Two of these close on a 6 mm steel bar of 40 HRC in a hand bolt cutter and part it edge against edge. Take the datum midway between the two jaw pivots. Under load, this jaw's pivot bolt (10.9 mm shank) stands 19.95 mm to the side. Its tail bolt (7.9 mm) stands 24.55 mm to the same side and 74 mm behind. The edges meet on the centreline. A timing roller, 6 mm in diameter and 8 mm long, sits at the datum, half in each jaw. Straps on both faces leave 8.2 mm between them and reach 13.5 mm ahead; at least 25 mm of edge must show beyond them. The tail works in an 8.2 mm slot whose floor is at least 10 mm from the tail bolt. The bar pushes back with 28 kN, 20 mm ahead of the datum, and the pivot takes 35.6 kN. Each jaw swings 12.6 degrees. Yearly need: 100,000.

The edge must be harder than the bar, and the metal behind it must not sink. I use 42CrMo4, drop forged, machined, quenched right through and tempered to about 56 HRC.

Faced to 8 mm, the jaw runs between the straps with 0.2 mm of play, and its pivot bore bears at 35,600 / (11 × 8) = 405 MPa. It is symmetrical about its mid-plane, so the same part turned over makes the opposite jaw.

A forged bevel thins the nose. The edge is ground on it after hardening, at 70 degrees included with a 0.2 mm land. A 2.5 mm radius relief behind the edge lets the wheel run out. Further back the inner face is set back 0.8 mm, so dressed edges can still meet.

The roller's seat has a radius of 3.1 mm. The tail's eye is about 8.2 mm in radius and clears the slot's floor.

The model, in CadQuery:

```python
"""Jaw."""

from math import cos, radians, sin, tan
import cadquery as cq

PIVOT_D = 11
LINK_D = 8
PIVOT, TAIL = (20, 0), (24.5, -74)  # the jaw's bores
DRAFT = 6
JAW_T, FACE_STOCK, JAW_R = 8, 1, 2
JAW_OUTLINE = [(-1, 43.7, 3), (-1, -2, 3), (5.9, -12, 14), (18, -85.2, 8), (36.6, -78.4, 8), (29, -65, 8),
               (34.3, 6, 45), (27, 28.5, 45), (5, 44.7, 5)]
MARK_AT, MARK_L, MARK_W, MARK_DEPTH, MARK_TILT = (21, -39), 27, 6.5, 0.8, 3  # floor of the sunk marking panel
BEVEL_W, BEVEL_END, BEVEL_RAMP, BEVEL_R = 9, 5.8, 45, 2  # forged bevel
EDGE_LAND, EDGE_W, EDGE_ANGLE = 0.2, 2.2, 35  # ground edge, at x = 0
RELIEF_Y, RELIEF_R = 6.8, 2.5  # run-out for the grinding wheel; it stays under the straps when the jaws are open
SET_BACK = 0.8  # behind the edge the jaws stay clear of each other, open or dressed
SEAT_R = 3.1


def outline(corners):
    points = [cq.Vector(x, y, 0) for x, y, _ in corners]
    face = cq.Face.makeFromWires(cq.Wire.makePolygon(points, close=True))
    for point, (_, _, radius) in zip(points, corners):
        corner = min(face.Vertices(), key=lambda v: (v.Center() - point).Length)
        face = face.fillet2D(radius, [corner])
    return face.outerWire()


def jaw_forging():
    low = EDGE_LAND / 2 + EDGE_W * tan(radians(EDGE_ANGLE))
    ramp = cq.Plane(
        origin=(0, BEVEL_END, low),
        xDir=(1, 0, 0),
        normal=(0, cos(radians(BEVEL_RAMP)), sin(radians(BEVEL_RAMP))),
    )
    bevel = (
        cq.Workplane("XZ")
        .polyline([(-3, low), (EDGE_W, low), (2 * BEVEL_W - EDGE_W, JAW_T - low), (-3, JAW_T - low)])
        .close()
        .extrude(-50)
        .intersect(cq.Workplane(ramp).box(100, 100, 100, centered=(True, True, False)))
        .faces("<Y")
        .edges("<Z or >X")
        .fillet(BEVEL_R)
    )
    panel = (
        cq.Workplane("XY", origin=(*MARK_AT, JAW_T / 2 - MARK_DEPTH))
        .slot2D(MARK_L, MARK_W, 90 + MARK_TILT)
        .extrude(JAW_T / 2, taper=-30)
    )
    return (
        cq.Workplane("XY")
        .add(outline(JAW_OUTLINE))
        .toPending()
        .extrude(JAW_T / 2 + FACE_STOCK, taper=DRAFT)
        .faces(">Z")
        .edges()
        .fillet(JAW_R)
        .cut(panel)
        .cut(bevel)
        .mirror("XY", union=True)
    )


relief = (
    cq.Workplane("XY")
    .polyline([(0, RELIEF_Y), (0, 50), (-3, 50), (-3, -10), (SET_BACK, -10), (SET_BACK, RELIEF_Y)])
    .close()
    .extrude(JAW_T, both=True)
    .moveTo(0, 0)
    .circle(SEAT_R)
    .extrude(JAW_T, both=True)
    .moveTo(0, RELIEF_Y)
    .circle(RELIEF_R)
    .extrude(JAW_T, both=True)
)

high = EDGE_LAND / 2 + 2 * EDGE_W * tan(radians(EDGE_ANGLE))
grinding = (
    cq.Workplane("XZ", origin=(0, RELIEF_Y, 0))
    .polyline([(0, EDGE_LAND / 2), (2 * EDGE_W, high), (0, high)])
    .close()
    .extrude(-40)
    .mirror("XY", union=True)
)

jaw = (
    jaw_forging()
    .intersect(cq.Workplane("XY").box(200, 200, JAW_T))
    .cut(relief)
    .copyWorkplane(cq.Workplane("XY", origin=(0, 0, JAW_T / 2)))
    .pushPoints([PIVOT])
    .hole(PIVOT_D)
    .pushPoints([TAIL])
    .hole(LINK_D)
    .cut(grinding)
)

result = jaw
```
